The part is a rocking clamp that presses a meter's blade against a copper jaw. It carries no current by intent.

Take the 4 mm pivot pin's axis as datum; "in" is toward the blade and "up" toward the meter. The copper jaw is a channel, 25 mm wide inside, with its flat contact face 6.7 mm in, 21 mm wide and reaching 35 mm up. The blade is 19 x 2.4 mm. The copper foot lies 35 mm down.

A spring of 48 N/mm, 17.5 mm long when free and 9.6 mm inside, pushes the tail outward 25.5 mm below the pivot. Shut, it is 15.7 mm long and ends 7.5 mm out. To free the meter, a cam slides across the tail's back, 22.5 to 30.5 mm down, and turns the jaw 7.2 degrees from shut. The cam's carrier passes 10 mm out. Outdoor box, warm copper nearby; 60,000 a year.

With a blade in, this jaw has turned 4.7 degrees and the spring is 3.9 mm compressed: 187 N. The nose presses 24 mm above the pivot, so the blade gets 187 x 25.5 / 24 = 199 N.

I stamp it from 2 mm C45. The tail is a channel 24.2 mm wide, and its two walls take the pin. The nose is a 20 mm tongue, narrower than the copper's flat. It is bent so that almost 9 mm of its height lies flat on the blade at 4.7 degrees. Its tip flares outward to let the blade in.

Round-ended reliefs beside the bend leave a neck 12.2 mm wide. There, 199 N at 19 mm gives about 460 MPa, so the part is hardened, then coated with zinc flake.

The walls' lower inner corners are cut away, otherwise they would strike the copper web when the cam pushes the tail in. A 7 mm peg, 1.2 mm high, holds the spring's end.

The part in CadQuery (millimetres):

```python
"""Moving jaw. Its nose lies flat on a meter's blade, and leans against the fixed jaw when the socket is empty.

Drawn shut, with x out and z up. The pivot's axis runs along y at x = 42, z = 70.
"""

import cadquery as cq

BLOCK_H = 31
JAW, METER_BLADE = 36.5, 2.4  # ANSI C12.10 blades, 19 x 2.4, 73 apart
WEB_X = JAW - METER_BLADE / 2
JAW_T = 2.5
JAW_W = 30
JAW_TIP = 105
TERMINAL_T = 4
DECK = BLOCK_H + TERMINAL_T
ROCKER_T, ROCKER_R, ROCKER_W, NOSE_W, TAIL_X = 2, 3, JAW_W - 2 * JAW_T - 0.8, 20, 51.5
TAIL_FLAT = ROCKER_W - 2 * (ROCKER_T + ROCKER_R)
CLAMPED = 4.7
PIVOT_X = 42
PIVOT_Z = 70
PIVOT_D = 4
SPRING_Z = 44.5
SPRING_PEG = (7, 1.2)


def strip(points, thickness, radius, width):
    """Bent sheet along a centre line in x-z, with this inside radius."""
    line = [cq.Vector(*p) for p in points]
    normals = [cq.Vector(a.y - b.y, b.x - a.x).normalized() for a, b in zip(line, line[1:])]
    mitres = [(a + b) * (thickness / 2 / (1 + a.dot(b))) for a, b in zip(normals[:1] + normals, normals + normals[-1:])]
    left, right = ([p + m * side for p, m in zip(line, mitres)] for side in (1, -1))
    sheet = cq.Workplane("XZ").polyline(right + left[::-1]).close().extrude(width / 2, both=True)
    for i in range(1, len(line) - 1):
        inner, outer = (left, right) if normals[i - 1].cross(normals[i]).z > 0 else (right, left)
        for corner, r in ((inner[i], radius), (outer[i], radius + thickness)):
            nearest = cq.selectors.NearestToPointSelector((corner.x, 0, corner.y))
            sheet = sheet.edges("|Y").edges(nearest).fillet(r)
    return sheet


def rocked(angle):
    """The moving jaw's turn about its pivot."""
    return (
        cq.Location((PIVOT_X, 0, PIVOT_Z))
        * cq.Location((0, 0, 0), (0, 1, 0), angle)
        * cq.Location((-PIVOT_X, 0, -PIVOT_Z))
    )


face, tail, top = WEB_X + METER_BLADE + ROCKER_T / 2, TAIL_X - ROCKER_T / 2, PIVOT_Z + 5
nose = [
    (rocked(-CLAMPED) * cq.Location((x, 0, z))).toTuple()[0]
    for x, z in ((face, 88), (face, 100), (face + 2.5, JAW_TIP - 1))
]

# channel, open towards the blade
base = cq.Workplane("XY", origin=(37.5, 0, DECK + 2.5))
height = top - DECK - 2.5
inside = (
    base.box(TAIL_X - ROCKER_T - 37.5, ROCKER_W - 2 * ROCKER_T, height, centered=(False, True, False))
    .edges("|Z and >X")
    .fillet(ROCKER_R)
)
jaw = (
    base.box(TAIL_X - 37.5, ROCKER_W, height, centered=(False, True, False))
    .edges("|Z and >X")
    .fillet(ROCKER_R + ROCKER_T)
    .cut(inside)
)
jaw = jaw.cut(
    cq.Workplane("XZ")
    .polyline([(37.5, DECK), (43.5, DECK), (37.5, PIVOT_Z - 3)])
    .close()
    .extrude(ROCKER_W, both=True)
)

jaw = jaw.union(
    strip([(tail, top), (tail, top + 5.5), *[(x, z) for x, _, z in nose]], ROCKER_T, ROCKER_R, NOSE_W)
)

# round-ended bend reliefs
relief_start = TAIL_FLAT / 2 - 1
relief_y = (relief_start + NOSE_W) / 2
jaw = jaw.cut(
    cq.Workplane("YZ", origin=(TAIL_X - ROCKER_T, 0, 0))
    .pushPoints([(relief_y, top + 1.25), (-relief_y, top + 1.25)])
    .rect(NOSE_W - relief_start, 2.5)
    .extrude(ROCKER_T)
    .edges("|X")
    .fillet(1)
)

# spring peg, pressed inwards from the tail
peg = cq.Workplane("YZ", origin=(TAIL_X, 0, SPRING_Z)).circle(SPRING_PEG[0] / 2).extrude(-SPRING_PEG[1])
jaw = jaw.union(peg.translate((-ROCKER_T, 0, 0))).cut(peg)

jaw = jaw.cut(
    cq.Workplane("XZ")
    .center(PIVOT_X, PIVOT_Z)
    .circle(PIVOT_D / 2 + 0.08)
    .extrude(ROCKER_W, both=True)
)

result = jaw
```
